Oil collects in the bottom of an upright steel pressure vessel and leaves through a socket in its side, driven by the air above. The socket sits above the lowest part of the oil, so something has to fetch the oil from near the floor. 200 a year.

Take the socket's mouth as datum, with its axis level. Its thread ends 20 mm in; behind that is a plain 25 mm passage, which ends 44 mm in. The vessel's axis is 166.5 mm in. The seam between shell and dished bottom is 270 mm below the socket's axis, and the floor lies another 90 mm down at the middle. The drain is there, and dirt and water settle round it.

Flow is 45 l/min at 85 °C. The oil normally stands about 40 mm below the socket's axis. The bottom head is welded on after this part. Later the only way in is a 154 mm opening at the top, 280 mm above the socket's axis.

With oil inside and out at the same pressure, the tube carries no load worth counting. It has to reach, stay put and pass the flow.

I use steel tube, 25 x 2 mm, the same size as the socket's passage. At its full size it would have no clearance, and a tube slightly over size wouldn't go in. So before it is bent, the tube is turned down to 24.8 mm over its first 20 mm, which leaves 0.2 mm of clearance and a wall of 1.9 mm. It starts 26 mm in, clear of the thread, laps the passage by 18 mm and is welded there before the bottom head goes on. A screwed joint could work loose where it is hard to reach.

The bore is 21 mm, so the oil moves at 0.00075 / 0.000346 = 2.2 m/s.

One bend of 60 mm radius turns the tube down, 140 mm in from the mouth. The upright leg then hangs 26.5 mm beside the vessel's axis, off the drain. Its tip is 310 mm below the socket's axis, 40 mm under the seam. That leaves nearly 50 mm above the floor for dirt and water, and about 270 mm of oil over the tip.

CAD program (OpenSCAD, mm):

```openscad
// Dip tube.

$fn = 192;

eps = 0.01;

// in the frame of the oil socket: origin at its mouth, z level and outward along its axis, x upward
d = 25;  // bore of the G1 socket
wall = 2;
seat_d = 24.8;  // turned down, to enter the socket's passage
seat_length = 20;
radius = 60;
top = -26;
bottom = -140;
far_end = -310;

// Rod along straights and bend, longer by extra at both ends.
module bent(d, extra = 0) {
    translate([0, 0, bottom + radius - eps])
        cylinder(d = d, h = top - bottom - radius + eps + extra);

    translate([-radius, 0, bottom + radius])
        rotate([-90, 0, 0])
            rotate_extrude(angle = 90)
                translate([radius, 0])
                    circle(d = d);

    translate([far_end - extra, 0, bottom])
        rotate([0, 90, 0])
            cylinder(d = d, h = -radius - far_end + eps + extra);
}

module make_tube() {
    difference() {
        bent(d);
        bent(d - 2 * wall, extra = 1);

        // turned off the end that enters the socket
        translate([0, 0, top - seat_length])
            difference() {
                cylinder(d = d + 2, h = seat_length + 1);
                translate([0, 0, -1])
                    cylinder(d = seat_d, h = seat_length + 3);
            }
    }
}

make_tube();
```
